- Closes one end of a bin for spent component tape, and gives the operator something to pull it out by. The bin has two ends.
- Datum: the underside of the bin's floor and its centreline.
- Bin body: a folded channel of 1.5 mm steel sheet, 456 mm wide outside, with walls about 311 mm high. The end closes it from outside.
- The bin hangs between two rails whose inner faces are 460 mm apart and whose tops are at 313 mm.
- Pull: 100 N by one hand, several times a shift.
- No sharp edge where the hand goes.
- Painted with the body; 800 a year.

The end is a plain sheet as wide as the body, 456 mm, so it covers the channel's edges and still leaves 2 mm to each rail. It butts against the body and is stitch welded along the joint.

At the top it folds outward into a 20 mm lip at 313 mm. The lip is the grip, stiffens the top of the sheet and gives the fingers a smooth bend to hook over. Its outer edge is a plain cut one, so it has to be deburred before painting. If a hand 80 mm wide pulls with 100 N near the lip's edge, the bend sees about 60 MPa.

The sheet is 1.5 mm DC01, the same as the body, so both weld alike and take one powder coat. Laser cutting and a single fold need no tool of their own. The same part, turned round, closes the other end.

The model, in FreeCAD:

```python
"""Bin end. Heights are from the ground: the underside of the bin's floor is at z = 230. x = 0 is the bin's centreline, y = 0 the middle of its length."""

import math
import FreeCAD as App
import Part
from FreeCAD import Vector

SKIN = 1.5
UP, FRONT = Vector(0, 0, 1), Vector(0, -1, 0)


def flange(a, b, out, way, height, t):
    """A square bend of radius t and its leg. a to b is the outer corner; the web runs toward it along out and ends 2 t short."""
    def at(u, v):
        return a + out * u + way * v

    def bend(r):
        d = r * math.sqrt(0.5)
        return Part.Arc(at(-2 * t, 2 * t - r), at(-2 * t + d, 2 * t - d), at(-2 * t + r, 2 * t)).toShape()

    section = Part.Wire([
        bend(2 * t),
        Part.makeLine(at(0, 2 * t), at(0, height)),
        Part.makeLine(at(0, height), at(-t, height)),
        Part.makeLine(at(-t, height), at(-t, 2 * t)),
        bend(t),
        Part.makeLine(at(-2 * t, t), at(-2 * t, 0)),
    ])
    return Part.Face(section).extrude(b - a)


BIN_HALF, BIN_Y, BIN_Z = 228, (-912, -420), (230, 543)

y, (z0, z1) = (BIN_Y[0] - BIN_Y[1]) / 2 + SKIN, BIN_Z
web = Part.makeBox(2 * BIN_HALF, SKIN, z1 - 2 * SKIN - z0, Vector(-BIN_HALF, y - SKIN, z0))
end = web.fuse(flange(Vector(-BIN_HALF, y, z1), Vector(BIN_HALF, y, z1), UP, FRONT, 20, SKIN))

result = end.removeSplitter()
Part.show(result)
```
